A robot arm's base plate slides on a fixed acetal ring. Your part, fixed under the plate and turning with it, must stop the plate from lifting when the arm leans out. Fifty a year.

Datum is the turning axis, with depth counted down from the plate's underside. The ring is 3 mm thick. Its bore is 50 for the first 1.5 mm of depth and 56 below that. The plate has M3 threads at (±14, ±14). A servo horn with a radius of 15.5 hangs from the plate in the middle. Plate and ring may be up to 0.6 off centre.

The arm's tilt of 1 N m pulls your part up against the ring with about 15 N. It should turn freely through 180° without grease, and the plate shouldn't rock noticeably.

The part needs a neck that passes the ring's bore and a lip that runs under its land. I cut a disc from 3 mm aluminium sheet and mill a rebate in its top. Aluminium runs dry on acetal and is stiff enough for a thin lip.

The neck is 48 mm across and the lip 54, which leaves 1 mm all round in both bores. With 0.6 mm of offset nothing rubs sideways, and the lip still overlaps the land.

The lip is 1.4 mm thick: 3 less the land's 1.5 and 0.1 of play. If only 10 mm of its rim carries the 15 N, 3 mm out, the stress is 15 × 3 / (10 × 1.4² / 6) = 14 MPa, which is low for this alloy.

A 33 mm bore clears the horn by 1 mm all round. Four countersunk screws from below keep the underside flat.

The model, in OpenSCAD:

```openscad
// Retainer. The origin is where the turning axis meets its underside, 3 mm below the plate's underside; z points up to the plate.

$fn = 96;
eps = 0.01;

THIN = 3;
M3_HOLE = 3.2;
COUNTERSINK_D = 7;
HORN_R = 15.5;
RING_BORE = 50;
RING_REBATE = 56;
RING_LAND = 1.5;
SLEW_PLAY = 0.1;
RETAINER_FLOAT = 1;  // all round neck and lip, so that they run free with plate and ring up to 0.6 off centre
RETAINER_NECK = RING_BORE - 2 * RETAINER_FLOAT;
RETAINER_LIP = RING_REBATE - 2 * RETAINER_FLOAT;
RETAINER_BORE = 2 * HORN_R + 2;
RETAINER_SCREWS = [for (i = [-1, 1], j = [-1, 1]) [i * 14, j * 14]];

lip = THIN - RING_LAND - SLEW_PLAY;

// A through hole with a 90 degree countersink, open at z = 0.
module countersunk_hole() {
    sink = (COUNTERSINK_D - M3_HOLE) / 2;
    translate([0, 0, -eps]) {
        cylinder(d = M3_HOLE, h = THIN + 2 * eps);
        cylinder(r1 = COUNTERSINK_D / 2 + eps, r2 = M3_HOLE / 2, h = sink + eps);
    }
}

difference() {
    rotate_extrude()
        polygon([
            [RETAINER_BORE / 2, 0],
            [RETAINER_LIP / 2, 0],
            [RETAINER_LIP / 2, lip],
            [RETAINER_NECK / 2, lip],
            [RETAINER_NECK / 2, THIN],
            [RETAINER_BORE / 2, THIN]
        ]);

    for (p = RETAINER_SCREWS)
        translate(p) countersunk_hole();
}
```
